Design the link from elbow to wrist of a small servo arm. Datum: elbow axis, x along the link, y left, z up.
- Elbow servo: driven horn facing right at y −19.2, idler disc facing left at y 18, each 19.95 mm across with four M3 threads on a 14 mm circle. The driven horn's centre screw has a round head, 5.7 mm across, which stands out 1.65 mm. The idler turns freely and slides 0.4 mm inward.
- Wrist servo: shaft along y at x 134.9, z 5.2. Its tail reaches back to x 99.8. The case is 24.7 high, with mounting faces at y ±16. At mid-height a ridge stands out beyond each: on the right to y −17.2, 14 high, from x 101.9 to 124.5; on the left to y 17.8, 18.3 high, from x 104.9 to 118.4. Screw holes at z 5.2 ±10.25: x 105.9 on the right, x 102.15 on the left.
- A separate sleeve, 28.5 mm long, slides on from the wrist end up to x 90. Its opening is 39.3 mm wide, from z −12.15 to 18.15. Screws through the sleeve hold the servo.
- Flat leads run along the left side, about 29 mm from the middle.
- Loads: 0.93 N·m in use, 2.9 at stall.
- 1000 a year, room temperature, new revision each year.

The idler passes no torque, so the two fork cheeks differ. The right one, on the driven horn, is 11.4 mm thick. The left one is 3.9 mm, and its outer face at y 24.2 leaves the leads room.

The link is 24 mm deep to resist bending. A 23 mm slot leaves two rails, 10 and 11.3 mm thick. At stall they see 2900 / (21.3 × 24² / 6) = 1.4 MPa, taken as solid.

At the wrist end two prongs, 39 mm over their cheeks, run from x 90 to 118.5. Each has a ledge that the servo rests on. They are open on top, so the sleeve closes them and the screws draw everything together.

PLA filament printing suits a shape revised yearly. Printed lying down, the strands run along the link and the servo's bed opens upward. The left cheek also has a shallow notch, which runs on into a groove across the top.

The part in build123d (millimetres):

```python
"""Forearm."""

import math
from build123d import *

WRIST_X, WRIST_Z = 134.9, 5.2
SERVO_NOSE = 10.1
SERVO_TAIL = 35.1
SERVO_W = 24.7
SERVO_CORE = 14.5
SERVO_DECK = 16
TOP_RIDGE = (10.4, 33, 14, 17.2)  # from, to, width, height
REAR_RIDGE = (16.5, 30, 18.3, 17.8)
MOUNT_PITCH = 20.5
MOUNT_TOP = 29
MOUNT_REAR = 32.75
SPLINE_TOP = 17.9
HORN_PCD = 14
HORN_FACE = 19.2
HORN_PLATE = 2.5
IDLER_PLATE = 2.1
IDLER_H = 3.1
FORK_PLAY = 0.4
IDLER_FACE = SERVO_CORE + IDLER_H + FORK_PLAY
M3_POCKET = 4.8
M3_LENGTH = 6
M3_CLOSE, M3_CLEAR = 3.2, 3.4  # on the driven horn, for little backlash; on the idler, so that its screws find their threads
HORN_SEAT, IDLER_SEAT = HORN_FACE - HORN_PLATE + M3_LENGTH, IDLER_FACE - IDLER_PLATE + M3_LENGTH  # heads lie here, so that the tips end flush with the horns
SMALL_CLEAR = 2.2
SMALL_POCKET = 4.2
SMALL_LENGTH = 8
SMALL_SEAT = 19.5  # a servo screw's head, from the servo's middle: 4.5 of thread in the case
CHEEK_HALF = 19.5  # half the width over the cheeks on which the sleeve sits
LONG_LENGTH = 10  # these screws draw sleeve, cheeks and servo together
LONG_SEAT = SMALL_SEAT + LONG_LENGTH - SMALL_LENGTH
FIT = 0.15  # a side, where a servo or sleeve slides in
DECK_PLAY = 0.2  # behind a servo, whose horn side is screwed down first
LEAD_IN = 0.5
SEAT_D, SEAT_DEPTH, SEAT_RIM, SEAT_LIP = 20.3, 0.8, 23, 17  # open recess with a lip that centres a horn
SEAT_RAMP = 0.75  # lead-in round a seat's leading half
WAY_W, WAY_DEPTH = 6.1, 1.9
HEAD_WAY = [(0, WAY_W / 2), (0.6, WAY_W / 2), (WAY_DEPTH, WAY_W / 4)]  # depth, half width
FUNNEL, FUNNEL_DEPTH = [(-12, 5.2), (-7.5, 3)], 1.4  # leads the head of the driven horn's centre screw into its way
DRIVER_HOLE = 3.2
FORK_GAP = 20.3  # from the middle to a fork's inner face
THROUGH = 120
ARM_R = 12
CROTCH = [(-20, FORK_GAP), (26, FORK_GAP, 15), (52, 7.5, 10.5)]
SLOT_X, SLOT_W, SLOT_EDGE = 74, 23, 1.2
FORE_L, FORE_FORK, FORE_WAIST, FORE_EDGE = 118.5, (24.2, 31.7), (22.8, 21.5), 2.3  # left, right
FORE_TAPER = ((35, 75), (49, 89))
NOTCH = [(30.5, 4), (36.5, 4), (36.5, 9), (42, ARM_R + 1), (36, ARM_R + 1), (30.5, 9)]
NOTCH_DEPTH = 1.2
GROOVE_X, GROOVE_R, GROOVE_DEPTH = 41.5, 4, 0.8  # the notch runs on across the top
SLEEVE_X = 90
PRONG_TOP = 18


def top(z):
    return Plane.XY.offset(z)


def side(y):
    """Sketch in x and z at y; it extrudes toward -y."""
    return Plane.XZ.offset(-y)


def both(half):
    """A symmetric outline from its half."""
    return [*half, *[(u, -v, *r) for u, v, *r in reversed(half)]]


def span(u, v):
    return [(u[0], v[0]), (u[1], v[0]), (u[1], v[1]), (u[0], v[1])]


def outline(corners, plane):
    """A sketch through the corners, rounded where they have a radius."""
    points = [c[:2] for c in corners]
    if sum(a[0] * b[1] - b[0] * a[1] for a, b in zip(points, points[1:] + points[:1])) < 0:
        points.reverse()
    with BuildSketch() as sketch:
        Polygon(*points, align=None)
        for u, v, *radius in corners:
            if radius:
                fillet(sketch.vertices().sort_by_distance((u, v, 0))[0], radius[0])
    return plane * sketch.sketch


def bores(places, d, plane, point=None):
    """Round holes; with point (degrees), teardrops that print lying without support."""
    with BuildSketch() as sketch:
        with Locations(*places):
            Circle(d / 2)
            if point is not None:
                Rectangle(d / 2, d / 2, rotation=point - 45, align=(Align.MIN, Align.MIN))
    return plane * sketch.sketch


def grid(du, dv, nu, nv, centre=(0, 0)):
    return [(centre[0] + du * (i - (nu - 1) / 2), centre[1] + dv * (j - (nv - 1) / 2)) for i in range(nu) for j in range(nv)]


def face_of(servo, height):
    """The plane at a height on a servo or horn, looking outward, x kept."""
    return Plane(servo.origin + servo.z_dir * height, x_dir=servo.x_dir, z_dir=servo.z_dir * math.copysign(1, height))


HORN_HOLES = grid(HORN_PCD / math.sqrt(2), HORN_PCD / math.sqrt(2), 2, 2)
TOP_MOUNTS = grid(0, MOUNT_PITCH, 1, 2, (-MOUNT_TOP, 0))
REAR_MOUNTS = grid(0, MOUNT_PITCH, 1, 2, (-MOUNT_REAR, 0))
SERVO_4 = Plane((WRIST_X, 0, WRIST_Z), x_dir=(1, 0, 0), z_dir=(0, -1, 0))
PITCH_HORNS = Plane.XZ


def cut_servo_pocket(servo, mouth, nose_first=False):
    """The servo's room with grooves for its ridges, open along the way it slides in; a lead-in lies mouth behind the shaft."""
    half = SERVO_W / 2 + FIT
    ends = lambda tail: (-THROUGH, SERVO_NOSE) if nose_first else (-tail, SERVO_NOSE)
    extrude(outline(span(ends(SERVO_TAIL + FIT), (-half, half)), servo.offset(SERVO_DECK)), amount=-2 * SERVO_DECK - DECK_PLAY, mode=Mode.SUBTRACT)
    for (_, tail, width, height), way in ((TOP_RIDGE, 1), (REAR_RIDGE, -1)):
        extrude(outline(span(ends(tail + 2 * FIT), (-width / 2 - FIT, width / 2 + FIT)), servo), amount=way * (max(height, SPLINE_TOP * nose_first) + 2 * FIT), mode=Mode.SUBTRACT)
    entry = Plane(servo.origin - servo.x_dir * mouth, x_dir=servo.y_dir, z_dir=servo.x_dir * (1 if nose_first else -1))
    flared = span((-half - LEAD_IN, half + LEAD_IN), (-SERVO_DECK - LEAD_IN, SERVO_DECK + LEAD_IN))
    extrude(outline(flared, entry), amount=2 * LEAD_IN, taper=45, mode=Mode.SUBTRACT)


def cut_servo_screws(servo, points=(None, None), sides=(1, -1), seat=SMALL_SEAT):
    """Clearance holes and head pockets for the small screws in the servo's tail."""
    for way, places, point in zip(sides, (TOP_MOUNTS, REAR_MOUNTS), points):
        extrude(bores(places, SMALL_CLEAR, face_of(servo, way * SERVO_DECK)), amount=seat - SERVO_DECK, mode=Mode.SUBTRACT)
        extrude(bores(places, SMALL_POCKET, face_of(servo, way * seat), point), amount=THROUGH / 4, mode=Mode.SUBTRACT)


def add_horn_bosses(horns):
    """Bosses from a fork's inner faces to the horn and the idler, each with a lip on the link's side."""
    lip = span((0, SEAT_RIM / 2), (-SEAT_LIP / 2, SEAT_LIP / 2))
    for height in (HORN_FACE, -IDLER_FACE):
        with BuildSketch(face_of(horns, height).offset(-SEAT_DEPTH)) as boss:
            Circle(SEAT_RIM / 2)
            add(outline(lip, Plane.XY), mode=Mode.INTERSECT)
            Circle(SEAT_D / 2 - FIT)
        extrude(boss.sketch, amount=SEAT_DEPTH + FORK_GAP - abs(height) + FIT)


def cut_horn_seats(horns, points=(None, None), rim=SEAT_D / 2, driver=True):
    """A fork's recesses, open toward its end so that it slides over the horns, with their lead-ins and screw holes."""
    for height, heads, hole, point in zip((HORN_FACE, -IDLER_FACE), (HORN_SEAT, -IDLER_SEAT), (M3_CLOSE, M3_CLEAR), points):
        face = face_of(horns, height)
        seat = [(-SEAT_RIM, SEAT_D / 2), (SEAT_D / 2, SEAT_D / 2, SEAT_D / 2 - 0.01)]
        extrude(outline(both(seat), face), amount=-SEAT_DEPTH, mode=Mode.SUBTRACT)
        ramp = [(rim - SEAT_RAMP - FIT, -FIT), (rim, -FIT), (rim, SEAT_RAMP)]
        revolve(outline(ramp, Plane(face.origin, x_dir=face.y_dir, z_dir=face.x_dir)), Axis(face.origin, face.z_dir), 180, mode=Mode.SUBTRACT)
        extrude(bores(HORN_HOLES, hole, face), amount=M3_LENGTH, mode=Mode.SUBTRACT)
        extrude(bores(HORN_HOLES, M3_POCKET, face_of(horns, heads), point), amount=THROUGH / 6, mode=Mode.SUBTRACT)
    face = face_of(horns, HORN_FACE)
    way = Plane(face.origin + face.x_dir * WAY_W / 2, x_dir=face.z_dir, z_dir=face.x_dir)
    extrude(outline(both(HEAD_WAY), way), amount=-SEAT_RIM, mode=Mode.SUBTRACT)
    extrude(outline(both(FUNNEL), face), amount=FUNNEL_DEPTH, mode=Mode.SUBTRACT)
    if driver:
        extrude(bores([(0, 0)], DRIVER_HOLE, face, points[0]), amount=THROUGH / 6, mode=Mode.SUBTRACT)


def at_height(part, axis, value):
    """The edges that lie in the plane at value along the axis."""
    return part.edges().filter_by(lambda e: all(abs(e.position_at(t).dot(axis.direction) - value) < 1e-4 for t in (0, 0.5, 1)))


def forked_bar(length, fork, waist, taper, edge, slot_end):
    """A long link: round at its fork, its sides (left, right) narrowing from fork to waist, with a slot toward the servo."""
    def plan(start, end):
        left = [(-2 * ARM_R, fork[0]), (start, fork[0]), (end, waist[0]), (length, waist[0])]
        return left + [(length, -waist[1]), (end, -waist[1]), (start, -fork[1]), (-2 * ARM_R, -fork[1])]
    on_rim = lambda e: abs(e.center().Z) > ARM_R - 0.01 or e.center().X < 0
    with BuildPart() as bar:
        loft([outline(plan(*taper[0]), top(ARM_R)), outline(plan(*taper[1]), top(-ARM_R))], ruled=True)
        with BuildSketch(side(0)):
            Circle(ARM_R)
            Rectangle(length, 2 * ARM_R, align=(Align.MIN, Align.CENTER))
        extrude(amount=THROUGH, both=True, mode=Mode.INTERSECT)
        fillet(bar.edges().filter_by(on_rim).filter_by(lambda e: abs(e.center().Y) > min(waist) - 0.1), edge)
        extrude(outline(both(CROTCH), top(0)), amount=ARM_R, both=True, mode=Mode.SUBTRACT)
        slot = both([(SLOT_X, SLOT_W / 2, SLOT_W / 2 - 0.1), (slot_end, SLOT_W / 2)])
        extrude(outline(slot, top(0)), amount=ARM_R, both=True, mode=Mode.SUBTRACT)
        inner = lambda e: e.center().X < min(length, slot_end) - 0.1 and abs(e.center().Y) < (FORK_GAP if e.center().X < SLOT_X - ARM_R * 2 else SLOT_W / 2) + 0.01
        fillet(bar.edges().filter_by(on_rim).filter_by(inner), SLOT_EDGE)
    return bar.part


tail = WRIST_X - SERVO_TAIL - FIT
with BuildPart() as arm:
    add(forked_bar(SLEEVE_X, FORE_FORK, FORE_WAIST, FORE_TAPER, FORE_EDGE, tail))
    # two prongs with a ledge each carry the wrist servo, and the sleeve is screwed on over them
    prongs = [(SLEEVE_X, -ARM_R), (FORE_L, -ARM_R), (FORE_L, PRONG_TOP), (SLEEVE_X + PRONG_TOP - ARM_R, PRONG_TOP), (SLEEVE_X, ARM_R)]
    extrude(outline(prongs, side(0)), amount=CHEEK_HALF, both=True)
    chamfer(at_height(arm, Axis.X, FORE_L), LEAD_IN)
    extrude(outline(span((SLEEVE_X, FORE_L), (-SERVO_DECK, SERVO_DECK + DECK_PLAY)), top(ARM_R)), amount=ARM_R, mode=Mode.SUBTRACT)
    extrude(outline(span((SLEEVE_X, FORE_L), (-SLOT_W / 2, SLOT_W / 2)), top(0)), amount=ARM_R, both=True, mode=Mode.SUBTRACT)
    extrude(outline(NOTCH, side(FORE_FORK[0] - NOTCH_DEPTH)), amount=-ARM_R, mode=Mode.SUBTRACT)
    extrude(bores([(GROOVE_X, ARM_R + GROOVE_R - GROOVE_DEPTH)], 2 * GROOVE_R, side(0)), amount=-FORE_FORK[0], mode=Mode.SUBTRACT)
    cut_servo_pocket(SERVO_4, WRIST_X - FORE_L)
    cut_servo_screws(SERVO_4, seat=LONG_SEAT)
    add_horn_bosses(PITCH_HORNS)
    cut_horn_seats(PITCH_HORNS, (90, None))

result = arm.part
```
